Dusty air rises through a shelf, passes a flat filter and is drawn off by a blower. Design the casing between shelf and blower.

Datum: the shelf's top face and the centre of its 152 × 132 mm air opening.

- The filter is 180 × 160 × 25 mm and is pulled out by hand along its 160 mm side. Separate seats, with their faces 27 and 51 mm up, squeeze its foam frame by 1 mm. The front seat flanges need 3.5 mm beyond the filter.
- A separate plate closes the back, 80 mm from the centre.
- The blower stands on top, over the centre. It is 32 mm high with a 72 mm eye, and is held by three 4.2 mm tapping screws on a 128 mm circle, the first 80° round from the right toward the back, as seen by someone who pulls the filter out.
- Another shelf lies 101 mm up. It has a 10 mm hole over each of the blower's screws, for the driver.
- The blower weighs 0.23 kg and draws at most 350 Pa.
- The shelf is steel and may be welded to. Quantity is 300 a year.

The shelf already makes a floor, and separate parts close front and back. Three sides are left, so the casing is one strip of 1.52 mm S235 bent twice into a channel that stands open side down. It is welded to the shelf and powder coated.

Inside it is 180.6 mm wide, which gives the filter 0.3 mm at each side. It runs 163.5 mm from the back plate, for the filter and the 3.5 mm of the front flanges.

The height is 64 mm. That leaves 11.5 mm over the filter, so air from its whole face can reach the eye. With the blower on top the stack is 96 mm, 5 mm under the next shelf.

The top has a 72 mm opening and three 3.2 mm holes, in which the tapping screws cut their own thread. The loads are too small to ask for thicker sheet.

The part in CadQuery (millimetres):

```python
"""Filter housing. A duct from the shelf to the blower; the filter slides in between two seats from the front, at -y."""

import math
import cadquery as cq

THIN = 1.52
BEND_R = 2


def sin(degrees):
    return math.sin(math.radians(degrees))


def cos(degrees):
    return math.cos(math.radians(degrees))


def circle(d, count, first=45, about=(0, 0)):
    """Places on a bolt circle."""
    return [(about[0] + d / 2 * cos(first + k * 360 / count), about[1] + d / 2 * sin(first + k * 360 / count)) for k in range(count)]


FILTER = (180, 160, 25)
PLENUM_HEIGHT = 64
BLOWER_EYE = 72
BLOWER_SCREWS = circle(128, 3, 80)

PLENUM_X, PLENUM_YS, PLENUM_TOP = FILTER[0] / 2 + 0.3, (-FILTER[1] / 2 - 3.5, FILTER[1] / 2), PLENUM_HEIGHT - THIN  # inside the housing

inside = (
    cq.Workplane("XZ", origin=(0, PLENUM_YS[1], 0))
    .center(0, PLENUM_TOP / 2)
    .rect(2 * PLENUM_X, PLENUM_TOP)
    .extrude(PLENUM_YS[1] - PLENUM_YS[0])
    .edges("|Y").edges(">Z").fillet(BEND_R)
)

result = (
    cq.Workplane("XZ", origin=(0, PLENUM_YS[1], 0))
    .center(0, PLENUM_HEIGHT / 2)
    .rect(2 * (PLENUM_X + THIN), PLENUM_HEIGHT)
    .extrude(PLENUM_YS[1] - PLENUM_YS[0])
    .edges("|Y").edges(">Z").fillet(BEND_R + THIN)
    .cut(inside)
    .faces(">Z").workplane(origin=(0, 0, 0)).hole(BLOWER_EYE)
    .faces(">Z").workplane(origin=(0, 0, 0)).pushPoints(BLOWER_SCREWS).hole(3.2)
)
```
